- Backs the wearer's pelvis in a walking exoskeleton and passes push and lift from the frame to a soft liner.
- Datum: x from the middle, z up from the hip axis.
- Behind it: a flat frame with M4 threads at x ±30, z −40, 40 and 200. A cloth corset shares the top pair.
- In front: an 8 mm foam liner whose outer plan is a rounded rectangle, 304 wide and 222 deep, with 80 mm corners.
- At the sides: moving hip plates, whose covers come to x ±156 at the narrowest; hips up to 430 mm wide must still fit.
- Load: 500 N of lift, shared by the six screws.
- Skin-warm, wiped clean, indoors.
- Yearly need: 100.

The shell follows the liner's back, so its inner corners have the same 80 mm radius. It mustn't trap wide hips: I stop each wing after 70° of its corner, at x ±150. That clears the hip covers at their narrowest, and only the soft liner goes on round the flanks.

Six screws share 500 N, about 83 N each. On a 4 mm screw in a 3 mm wall that is 7 MPa of bearing, which ABS carries easily. The body runs from z −69 to 139. A tongue 88 mm wide rises to 256, so that the top screws hold shell and corset together without a full-height shell. The lower edge sweeps up towards the flanks and the wing corners are rounded to 20 mm, as they lie against the body.

The curve bends one way only, so the sheet is cut flat with its holes and bent hot over a simple form. At 100 a year a moulding tool has no place here.

The part in build123d (millimetres):

```python
"""Pelvic shell. It backs the pelvis and ends short of the flanks, so that it takes every hip width; only the soft liner goes on."""

import math
from build123d import *

SHELL_SCREWS = [(x, z) for z in (-40, 40, 200) for x in (-30, 30)]
CORSET_HALF = (152, 111)
CORSET_R = 80
SHELL_WRAP = 70
CLEAR = {2.5: 2.9, 3: 3.4, 4: 4.5, 5: 5.5, 6: 6.6, 8: 9}  # ISO 273 medium
CUT, KEEP = Mode.SUBTRACT, Mode.INTERSECT
O = [(0, 0)]


def polar(r, angle, across=0):
    a = math.radians(angle)
    return r * math.cos(a) - across * math.sin(a), r * math.sin(a) + across * math.cos(a)


def level(axis, at):
    return {"x": Plane.YZ.offset(at), "y": Plane.XZ.offset(-at), "z": Plane.XY.offset(at)}[axis]


def pad(sketch, start, end, axis="z", mode=Mode.ADD):
    way = {"x": (1, 0, 0), "y": (0, 1, 0), "z": (0, 0, 1)}[axis]
    extrude([level(axis, min(start, end)) * face for face in sketch.faces()], abs(end - start), dir=way, mode=mode)


def circles(d, at=O):
    with BuildSketch() as s:
        with Locations(*at):
            Circle(d / 2)
    return s.sketch


def outline(*corners):
    """A polygon; a corner's third number is its radius."""
    points = [c[:2] for c in corners]
    clockwise = sum(a[0] * b[1] - b[0] * a[1] for a, b in zip(points, points[1:] + points[:1])) < 0
    with BuildSketch() as s:
        Polygon(*(points[::-1] if clockwise else points), align=None)
        for u, v, r in (c for c in corners if len(c) == 3):
            fillet(s.vertices().sort_by_distance((u, v, 0))[0], r)
    return s.sketch


def both_sides(*corners):
    """An outline that is symmetric about u = 0, from its half at +u."""
    return outline(*corners, *[(-c[0], *c[1:]) for c in corners[::-1] if c[0]])


def bore(d, start, end, at=O, axis="z"):
    pad(circles(d, at), start, end, axis, CUT)


def band(half_x, half_y, r, thick):
    """The plan of a sheet that is bent round a limb, from its outer sizes."""
    with BuildSketch() as s:
        RectangleRounded(2 * half_x, 2 * half_y, r)
        RectangleRounded(2 * (half_x - thick), 2 * (half_y - thick), r - thick, mode=CUT)
    return s.sketch


SHELL = (CORSET_HALF[0] + 3, CORSET_HALF[1] + 3, CORSET_R + 3)

back, corner = -SHELL[1], (CORSET_HALF[0] - CORSET_R, CORSET_R - CORSET_HALF[1])
wing = tuple(c + v for c, v in zip(corner, polar(2 * SHELL[2], SHELL_WRAP - 90)))
with BuildPart() as p:
    pad(band(*SHELL, 3), -69, 139)
    pad(both_sides((wing[0], back - 9), wing, corner), -80, 150, mode=KEEP)
    pad(outline((back, -69), (back + 3, -69), (0, -48), (0, 150), (back, 150)), -160, 160, "x", KEEP)  # the lower edge sweeps up to the flanks
    fillet(p.edges().filter_by(lambda e: e.length < 4).sort_by(Axis.Y)[-4:], 20)
    pad(both_sides((44, 130), (44, 256, 12)), back, back + 3, "y")
    bore(CLEAR[4], back, 0, SHELL_SCREWS, "y")

result = p.part
```
